- Passes a coil spring's thrust to a fixed lug, so that a hinged gate swings shut.
- Datum: centre of the spring's near end with the gate shut; x into the gate's bore, y away from the window.
- Bore: 4.5 mm across, along x.
- Spring: 4.2 mm outside, 2.8 mm inside, 16 N shut and about 28 N open.
- Lug: 2.2 mm thick, in a slot 2.35 mm wide. Its detent is a vee with a 0.75 mm root radius centred at (−5.6, −2.7). The flanks open toward the spring, at 35° above and 43° below x.
- Motion: as the gate opens by 45°, the piece rocks 62° in the detent, tilts 17° in the bore and slides 2.5 mm.
- Greasing is not expected; lint and damp are.
- 100,000 a year.

All the motion is in one plane, so a flat piece will do: stainless 304 strip, 1 mm thick, blanked in one stroke and tumbled. It passes easily through the 2.35 mm slot.

The finger leans 30° to reach the detent beside the bore. Its round tip has a 0.73 mm radius in the 0.75 mm root, so it rocks without a pin. At 1.46 mm the finger is wider than the strip is thick, which suits blanking.

The collar carries the spring. It is 4.2 mm wide but only 1.2 mm long, because it must tilt. It narrows by 0.2 mm a side toward the finger, so at 17° it spans 4.0 cos 17° + 1.2 sin 17° = 4.2 mm, inside the 4.5 mm bore.

Behind it a tang, 2.5 mm wide and 2.2 mm long, sits inside the coil and keeps the spring centred. The corners are rounded.

The model, in CadQuery:

```python
"""Pusher."""

from math import cos, radians, sin
import cadquery as cq

GATE_V = -0.5  # the bore's axis; this, SPRING_SEAT and DETENT are measured from the gate's hinge
SPRING_SEAT = 6.8
PUSHER_T, PUSHER_TIP_R, PUSHER_RISE = 1, 0.73, 30
COLLAR_W, COLLAR_L, TANG_W, TANG_L = 4.2, 1.2, 2.5, 2.2


def polar(r, angle, start=(0, 0)):
    return start[0] + r * cos(radians(angle)), start[1] + r * sin(radians(angle))


DETENT = (1.2, -3.2)


def pusher_outline():
    """Corners (x, y, radius) about the middle of the spring's seat: tang, collar, and the finger that rocks in the detent."""
    tip = polar(-PUSHER_TIP_R, PUSHER_RISE, (DETENT[0] - SPRING_SEAT, DETENT[1] - GATE_V))
    upper, lower = polar(PUSHER_TIP_R, PUSHER_RISE + 90, tip), polar(PUSHER_TIP_R, PUSHER_RISE - 90, tip)
    roots = [polar((-COLLAR_L - p[0]) / cos(radians(PUSHER_RISE)), PUSHER_RISE, p) for p in (upper, lower)]
    side = [(TANG_L, TANG_W / 2 - 0.4, 0.5), (0, TANG_W / 2, 0.2), (0, COLLAR_W / 2, 0.3), (-COLLAR_L, COLLAR_W / 2 - 0.2, 0.4)]
    finger = [(*roots[0], 0.3), (*upper, PUSHER_TIP_R - 0.02), (*lower, PUSHER_TIP_R - 0.02), (*roots[1], 0.3)]
    return side + finger + [(x, -y, r) for x, y, r in reversed(side)]


corners = pusher_outline()
pusher = (
    cq.Workplane("XY")
    .workplane(offset=-PUSHER_T / 2)
    .polyline([c[:2] for c in corners])
    .close()
    .extrude(PUSHER_T)
)
for x, y, r in corners:
    pusher = pusher.edges(cq.selectors.NearestToPointSelector((x, y, 0))).fillet(r)

result = pusher
```
